Design the sheet that is stacked to make the stator core of an outer-rotor motor. All diameters share the motor's axis.

- Core length: 24.5 mm.
- Rotor: 28 magnets, each 7.4 mm wide, with inner faces at 81 mm diameter and about 0.9 T in the gap. Keep 0.5 mm of radial clearance.
- Hub: 51.92 mm diameter with a flat 24.92 mm from the axis. It reaches into the rear 20.5 mm of the core. The core is bonded on and must not turn under 4.5 N m.
- Winding: 24 coils, each wound in place round its own tooth with 0.63 mm wire. Insulation adds 0.2 mm to every slot wall.
- Speed: 275 rpm, so the field alternates at 64 Hz.
- Quantity: 1,500 cores a year.

1,500 cores of 70 sheets make 105,000 sheets a year, enough to call for a progressive die. The sheet is 0.35 mm M270-35A, thin enough to limit eddy loss at 64 Hz, and 70 make the core by bare thickness. The bonding varnish adds to that, so each core is stacked to its 24.5 mm and the count of sheets gives way.

The outside is 80 mm, which leaves the 0.5 mm gap. Each tooth is 4.2 mm wide and gathers one magnet's flux at 0.9 × 7.4/4.2 = 1.6 T, below saturation. The yoke carries about half a tooth's flux, so 2.5 mm is enough.

Shoes 8.2 mm wide catch the magnets' field. They leave slot mouths about 2 mm wide, or 1.6 mm after insulation, so the 0.63 mm wire can enter. Slot corners have 0.5 mm radii.

The 52 mm bore slides over the hub with 0.08 mm of play for the bond. A flat at 25 mm keys the sheets to the hub, so most of the torque does not rest on glue alone. The front 4 mm of the core stands clear of the hub and is bonded to the rest.

The model, in build123d:

```python
"""Lamination."""

import math
from build123d import *

SLOTS = 24
STATOR_D, STATOR_BORE = 80, 52
SHEET_T = 0.35
YOKE_D, TOOTH_W = 57, 4.2
SHOE_ROOT_X, SHOE_TIP_X, SHOE_W = 37.9, 38.7, 8.2
SLOT_R = 0.5
KEY_FLAT = 25  # from the axis; keys the stack to the hub


def lamination_outline():
    with BuildSketch() as sheet:
        with PolarLocations(0, SLOTS):
            half = [(YOKE_D / 2 - 1, TOOTH_W / 2), (SHOE_ROOT_X, TOOTH_W / 2), (SHOE_TIP_X, SHOE_W / 2), (STATOR_D / 2 + 1, SHOE_W / 2)]
            Polygon(*[(x, -y) for x, y in half], *half[::-1], align=None)
        Circle(YOKE_D / 2)
        Circle(STATOR_D / 2, mode=Mode.INTERSECT)
        fillet([v for v in sheet.vertices() if math.hypot(v.X, v.Y) < SHOE_TIP_X], SLOT_R)
    return sheet.sketch


def hub_outline(d, flat):
    with BuildSketch() as keyed:
        Circle(d / 2)
        with Locations((0, flat)):
            Rectangle(d, d, align=(Align.CENTER, Align.MIN), mode=Mode.SUBTRACT)
    return keyed.sketch


with BuildPart() as sheet:
    extrude(lamination_outline(), SHEET_T, dir=(0, 0, 1))
    extrude(hub_outline(STATOR_BORE, KEY_FLAT), SHEET_T, dir=(0, 0, 1), mode=Mode.SUBTRACT)

result = sheet.part
```
